Subject: the bar under a size 35 profile rail on the front of a welded beam. The beam's face is not straight enough for a rail, and will bow by some millimetres in welding.

The rail is 4,380 long and 34 wide, with M8 screw holes on an 80 pitch, placed evenly about its middle with holes at ±80. Its screw heads seat 17 above the bar. The rail's underside must lie 15 in front of the beam. One of the two rails is pushed sideways against 6 mm pins that touch its flank, so their line is 20 from the rail's centre.

Two guide blocks, 112 long, pull or press with up to 9 kN each. 48 a year.

Straightness has to come after welding, so the bar goes on as sawn S235 flat with at least 5 of extra height. On the straightened beam its top is milled and ground down to 15, and then drilled and reamed. That removes the bow without touching the beam's wall.

The pins set the width: they reach 23 from the centre, and 50 wide leaves 2 outside them. I use ten pin holes at 480. Both bars get them, so there is one drawing, though only one rail is pinned.

Every second rail hole is used, at 160, which makes 28 M8 threads. A block then pulls on about one screw with 9 kN, a quarter of what an M8 of class 12.9 bears. An M8 × 30 goes 13 deep into the bar, 1.6 diameters.

CAD program (CadQuery, mm):

```python
"""X rail pad."""

import cadquery as cq


def row(length, pitch):
    count = int((length - 40) // pitch)
    return [((k - count / 2) * pitch, 0) for k in range(count + 1)]


def around(centres, spots):
    return [(x + u, y + v) for x, y in centres for u, v in spots]


GUIDE = {35: dict(w=34, h=29, top=55, wide=70, long=112, holes=50, deep=12), 30: dict(w=28, h=26, top=45, wide=60, long=98, holes=40, deep=10)}
RAIL_PITCH = 160
PAD_T = 15
DATUM_PITCH = 480
X_RAIL_L = 4380
X_PAD_W = 50


def datum_pins(size, length):
    return around(row(length, DATUM_PITCH), [(0, -GUIDE[size]["w"] / 2 - 3)])


length = X_RAIL_L
wide = X_PAD_W
high = PAD_T
thread = 8
pitch = RAIL_PITCH
pins = datum_pins(35, X_RAIL_L)

result = (
    cq.Workplane("XY")
    .box(length, wide, high, centered=(True, True, False))
    .faces(">Z")
    .workplane(origin=(0, 0, high))
    .pushPoints(row(length, pitch))
    .hole(thread)
    .pushPoints(pins)
    .hole(6)
)
```
